For the joint between a cylinder rod's eye and its fork we need a pin that can be taken out for service.

Measured from one outer face of the fork: the fork is 41 wide over its cheeks, each 9 thick, with a 16 mm H7 bore right through. The eye's ball, also of 16 mm bore and 21 wide, sits in the middle. From the far cheek, at 41, only 26 mm is free before a guide carriage; the side at 0 is open.

The joint carries 1,178 N, reversing at each cycle, and swivels slightly. It mustn't work loose or rust in a dusty brickworks. Order quantity is 24 a year.

The 16 mm bore settles the diameter, and strength follows easily: in double shear 1,178 N makes 3 MPa, and bending between cheeks and ball about 16 MPa. C45 is chosen for wear, with zinc against rust.

The pin can only go in from the open side, as 26 mm at the far cheek is too little for its length. So it has a head there, 20 across and 3 high, and a groove for an E-clip at the other end. The clip is pushed on from the side and needs little room: the pin ends under 5 mm past the cheek.

The shank is 15.96, a sliding fit in H7. The groove, 12 in diameter and 1.35 wide, starts 41.3 from the head, so the pin floats by a few tenths and doesn't clamp the fork. Chamfers of 0.5 lead it in. It is turned from bar.

The part in OpenSCAD (millimetres):

```openscad
// Clevis pin.

$fn = 96;

LEAD = 0.5; // lead-in chamfer
EYE_BORE = 16;
CLEVIS_FORK = 41;
PIN_PLAY = 0.04;
PIN_FLOAT = 0.3;
PIN_HEAD_D = 20;
PIN_HEAD_H = 3;
PIN_END = 3;
GROOVE_D = 12;
GROOVE_W = 1.35;

groove = CLEVIS_FORK + PIN_FLOAT;
head_r = PIN_HEAD_D / 2;
pin_r = (EYE_BORE - PIN_PLAY) / 2;
pin_l = groove + GROOVE_W + PIN_END;

module pin() {
    rotate_extrude()
        polygon([
            // head
            [0, -PIN_HEAD_H],
            [head_r - LEAD, -PIN_HEAD_H],
            [head_r, -PIN_HEAD_H + LEAD],
            [head_r, 0],
            [pin_r, 0],
            // groove
            [pin_r, groove],
            [GROOVE_D / 2, groove],
            [GROOVE_D / 2, groove + GROOVE_W],
            [pin_r, groove + GROOVE_W],
            // end
            [pin_r, pin_l - LEAD],
            [pin_r - LEAD, pin_l],
            [0, pin_l]
        ]);
}

pin();
```
